- Four of these clamp an actuator's front cap to its barrel. Each also gives the customer an M10 internal thread, reached from the cap's face and at least 15 mm long.
- Cap, measured from its front face: a seat 19.5 mm across and 32 mm deep, then an 11 mm hole through the remaining 8 mm.
- Barrel: M10 thread, 26 mm deep, starting right behind the cap.
- Nothing may stand proud of the cap's face, because the machine's flange lies on it. Tightening is from the front.
- Load: a quarter of 6.4 kN thrust, so 1.6 kN in tension; about 3.3 kN if the actuator runs into its front stop.
- Dry factory air. 2,000 a year.

One bolt has to be both a screw and a nut, so it gets a long head with a thread inside. It is turned from C45 bar and zinc plated.

The head is 18.8 mm across and 31.7 mm long, 0.3 mm less than the seat's depth. A head of the full 32 mm would leave nothing for tolerance: at ±0.1 mm on both lengths, it could stand 0.2 mm proud, under the machine's flange. This one stays at least 0.1 mm below the cap's face. The shank is 27 mm long: 8 pass through the cap and 19 go into the barrel. At 1.6 kN, its 58 mm² carry 28 MPa; a run into the stop doubles that.

A 14 mm hexagon socket, 6 mm deep, surrounds the customer's thread, so the M10 screw passes through it. A 14.5 mm pilot, 7 mm deep, is drilled first: the broach then cuts only the six corners, and its chips have room below. Some 17 mm of M10 thread follow. The drill's point stops 2.15 mm short of the shank, so the head keeps a solid floor.

The part in build123d (millimetres):

```python
"""Collar bolt. Holds the cap, and has the M10 mounting thread of ISO 15552 under its hexagon socket.

z = 0 is the underside of the head, and z points into the barrel; the cap's front face is at z = -32.
"""

import math
from build123d import *

LEAD_IN = 0.5
TAP_DRILL = {4: 3.3, 5: 4.2, 6: 5, 8: 6.8, 10: 8.5}
PITCH = {4: 0.7, 5: 0.8, 6: 1, 8: 1.25, 10: 1.5}
BOLT_M = 10
COLLAR_D = 18.8
COLLAR_KEY = 14
COLLAR_L, COLLAR_SHANK_L = 31.7, 27  # the seat is 32 deep, so the head stays below the cap's face
COLLAR_KEY_L = 6
COLLAR_PILOT_D = 14.5
COLLAR_PILOT_L = 7
COLLAR_THREAD_TO = 25


def half_section(outline):
    """The face that is revolved about z."""
    return Face(Wire.make_polygon([(d / 2, 0, z) for d, z in outline]))


def shaft(d, z0, z1, edge=LEAD_IN):
    return [(d - 2 * edge, z0), (d, z0 + edge), (d, z1 - edge), (d - 2 * edge, z1)]


def drilled(d, depth):
    """A blind hole down from z = 0, with the point of a 140 degree drill."""
    return Solid.revolve(half_section([(0, 0), (d, 0), (d, -depth), (0, -depth - point(d))]), 360, Axis.Z)


def point(d):
    return d / 2 * math.tan(math.radians(20))


def drill_depth(m, length):
    return length + 2 * PITCH[m]


def tapped(m, length):
    """A blind tapped hole down from z = 0."""
    return drilled(TAP_DRILL[m], drill_depth(m, length)).fuse(Solid.make_cylinder(m / 2, length, Plane.XY.offset(-length)))


COLLAR_HEAD = shaft(COLLAR_D, -COLLAR_L, 0, 0.3)
COLLAR_SHANK = [(BOLT_M, 0), (BOLT_M, COLLAR_SHANK_L - 1), (BOLT_M - 2, COLLAR_SHANK_L)]

with BuildPart() as bolt:
    revolve(half_section([(0, -COLLAR_L), *COLLAR_HEAD, *COLLAR_SHANK, (0, COLLAR_SHANK_L)]), Axis.Z)
    with Locations(Plane((0, 0, -COLLAR_L), z_dir=(0, 0, -1))):
        add(tapped(BOLT_M, COLLAR_THREAD_TO), mode=Mode.SUBTRACT)
        add(drilled(COLLAR_PILOT_D, COLLAR_PILOT_L), mode=Mode.SUBTRACT)
    with BuildSketch(Plane.XY.offset(-COLLAR_L)):
        RegularPolygon(COLLAR_KEY / 2, 6, major_radius=False)
    extrude(amount=COLLAR_KEY_L, mode=Mode.SUBTRACT)

result = bolt.part
```
